Two of these hang a camera pod of under 3 g below the nose of a toy quadcopter, one on each side. The craft needs 400,000 a year, and a single tool is preferred.

Measured in mm from the tilt axis and the bracket's inner face:

- The hull's deck is 9.3 above the axis and 1.1 thick. A 1.4 x 4 screw comes down through it, 1.6 outward of the inner face.
- A rib on the deck stands 2.8 ahead of the axis, to keep the bracket square.
- The pod's flat side is 0.2 inboard. Its bearing is 3.2 across and begins 1.5 in; the hole ends 2.65 in.
- An O-ring, 3 x 1.2, sits between bearing and bracket and brakes the tilt.
- The pod's halves close round the pivot. A pocket of radius 2.8 behind the flat leaves a swing of 90° for a stop 1.4 wide.
- Outward there is 4.2 of room.

One shape can serve both sides if it is symmetrical about its upright centre line, so I keep everything on that line: peg, key and screw.

A plate 1.6 thick and 5.4 wide hangs from the deck and ends in a half round about the axis. The peg is 3 mm across and 2.45 long. At its tip a key, 1.4 wide and 1 long, points up to a radius of 2.5. The pod's pocket turns about it, and it forms both end stops. The O-ring sits on the plain part between key and plate.

The screw needs more than 1.6 mm of plastic, so the top grows into a 3.2 mm square boss, 4.5 high. After the deck's 1.1, the screw enters 2.9 into a pilot 3.5 deep. The plate's edge lies 0.1 from the deck's rib, but reaches only inward from the single screw. By itself it would stop the bracket turning one way only, after some 4°, and tightening the screw turns the craft's left bracket the other way, off the rib. So the top also spreads into a foot, as wide as the plate, 1.6 high and 3.2 deep like the boss. The rib is 1 deep and runs 3.2 outward too, so the foot's outer corner, 1.6 beyond the screw, meets it after the same 4°. One rib thus stops either bracket both ways.

It is moulded in ABS. Slides form the pilot and the gap between key and plate.

CAD program (build123d, mm):

```python
"""Camera bracket. The tilt axis is z, with the peg toward -z; +y is up."""

from math import radians, tan
from build123d import *

TILT_Z = 10.1
DRAFT = 1
PILOT = 1.1
BOSS = 3.2
DECK_Z = 19.4
PEG_D = 3
PEG_L = 2.45
BRACKET_T = 1.6
BRACKET_W = 5.4
PEG_KEY_W, PEG_KEY_R, PEG_KEY_L = 1.4, 2.5, 1  # the tilt's stop
BRACKET_PILOT_L = 3.5


def box(x0, x1, y0, y1, z0, z1):
    return Solid.make_box(abs(x1 - x0), abs(y1 - y0), abs(z1 - z0), Plane((min(x0, x1), min(y0, y1), min(z0, z1))))


def post(d, z0, z1, draft=DRAFT):
    """A round boss or hole on the z axis, d across at z1 and wider toward its root at z0."""
    at = Plane((0, 0, z0), z_dir=(0, 0, z1 - z0))
    if not draft:
        return Solid.make_cylinder(d / 2, abs(z1 - z0), at)
    return Solid.make_cone(d / 2 + abs(z1 - z0) * tan(radians(draft)), d / 2, abs(z1 - z0), at)


def pin(d, z0, z1):
    return post(d, z0, z1, 0)


def turned(points, arc=360):
    """A polygon of (radius, z), revolved about the z axis."""
    with BuildPart() as solid:
        with BuildSketch(Plane.XZ):
            Polygon(points, align=None)
        revolve(axis=Axis.Z, revolution_arc=arc)
    return solid.part


height = DECK_Z - TILT_Z
with BuildPart() as bracket:
    with BuildSketch():
        Circle(BRACKET_W / 2)
        Rectangle(BRACKET_W, height, align=(Align.CENTER, Align.MIN))
    extrude(amount=BRACKET_T)
    # The screw's boss
    add(box(-BOSS / 2, BOSS / 2, height - BRACKET_PILOT_L - 1, height, 0, BOSS))
    # The foot meets the deck's rib on both sides of the screw, and so can't turn far either way
    add(box(-BRACKET_W / 2, BRACKET_W / 2, height - BRACKET_T, height, 0, BOSS))
    add(turned([(0, 0), (PEG_D / 2, 0), (PEG_D / 2, -PEG_L + 0.3), (PEG_D / 2 - 0.3, -PEG_L), (0, -PEG_L)]))
    add(box(-PEG_KEY_W / 2, PEG_KEY_W / 2, 0, PEG_KEY_R, -PEG_L, PEG_KEY_L - PEG_L))
    with Locations(Plane((0, height, BOSS / 2), z_dir=(0, 1, 0))):
        add(pin(PILOT, -BRACKET_PILOT_L, 0), mode=Mode.SUBTRACT)

result = bracket.part
```
